Two belt rollers at the tail of a washable food conveyor turn on fixed axles between its side plates. One design of axle is to serve both.

- The side plates are 5 mm thick, with inner faces 760 mm apart. The axle must also hold them at that distance.
- For one roller the plates have round 9 mm holes. For the other they have level slots, 9 mm high and 43 mm long, in which the axle is shifted to take up the belt and then clamped.
- Each roller has two plastic bushes of 16.3 mm bore, centred 40 mm inside the plates. The tube between them has a bore of 21.4 mm.
- Up to 400 N across the axle, shared by the two bushes.
- Fasteners can be reached from outside the plates only.
- 60 a year; hosed daily at up to 80 °C.

The bushes turn and the axle stands still, so plain 16 mm bright bar in stainless 304 will do: its drawn surface is the running surface, with 0.3 mm of play in the bushes. It is sawn and faced to 760 mm.

Each end is drilled and tapped M8, with 20 mm of thread. A bolt from outside pulls the plate against the axle's square end, so the axle is also a frame tie. The 16 mm end is wider than the 9 mm slot and clamps on both its edges, so the same axle serves the adjustable roller.

Each bush brings 200 N at 40 mm from the plate, or 8,000 N mm. Divided by the bar's 402 mm³, that is 20 N/mm². Between the bushes the axle has (21.4 - 16) / 2 = 2.7 mm of room in the tube, so it can bow slightly without rubbing.

The 0.5 mm chamfers help the bushes on.

The model, in FreeCAD:

```python
"""Roller axle."""

import math
import FreeCAD as App
import Part
from FreeCAD import Vector

PLATE = 5
EDGE = 0.5  # chamfer of turned ends and mouths
THREAD = {4: (7, 2.8, 3.2, 4.5, 0.7), 5: (8, 3.5, 4.7, 5.5, 0.8), 6: (10, 4, 5.2, 6.6, 1), 8: (13, 5.3, 6.8, 9, 1.25), 10: (16, 6.4, 8.4, 11, 1.5), 14: (21, 8.8, 12.8, 15, 2)}
TAP_DEPTH = 20  # in the ends of rods and axles
SIDE_Y = 385
INNER_Y = SIDE_Y - PLATE
AXLE_D = 16


def tap_drill(d):
    return math.ceil(10 * (d - THREAD[d][4]) - 0.01) / 10


def drilled_depth(d, depth):
    return depth + 4 * THREAD[d][4]


def blind_thread(d, depth):
    """The room of a countersunk tapped hole below z = 0."""
    drilled = drilled_depth(d, depth)
    thread = Part.makeCylinder(d / 2, depth, Vector(0, 0, -depth))
    drill = Part.makeCylinder(tap_drill(d) / 2, drilled, Vector(0, 0, -drilled))
    mouth = Part.makeCone(d / 2, d / 2 + EDGE, EDGE, Vector(0, 0, -EDGE))
    return thread.multiFuse([drill, mouth]).removeSplitter()


def rod(d, length, edge=EDGE):
    part = Part.makeCylinder(d / 2, length, Vector(0, 0, -length / 2))
    if edge:
        part = part.makeChamfer(edge, [e for e in part.Edges if isinstance(e.Curve, Part.Circle)])
    return part


d = AXLE_D
length = 2 * INNER_Y
thread = 8

top = blind_thread(thread, TAP_DEPTH).translated(Vector(0, 0, length / 2))
bottom = top.rotated(Vector(0, 0, 0), Vector(1, 0, 0), 180)

result = rod(d, length).cut(top).cut(bottom).removeSplitter()
Part.show(result)
```
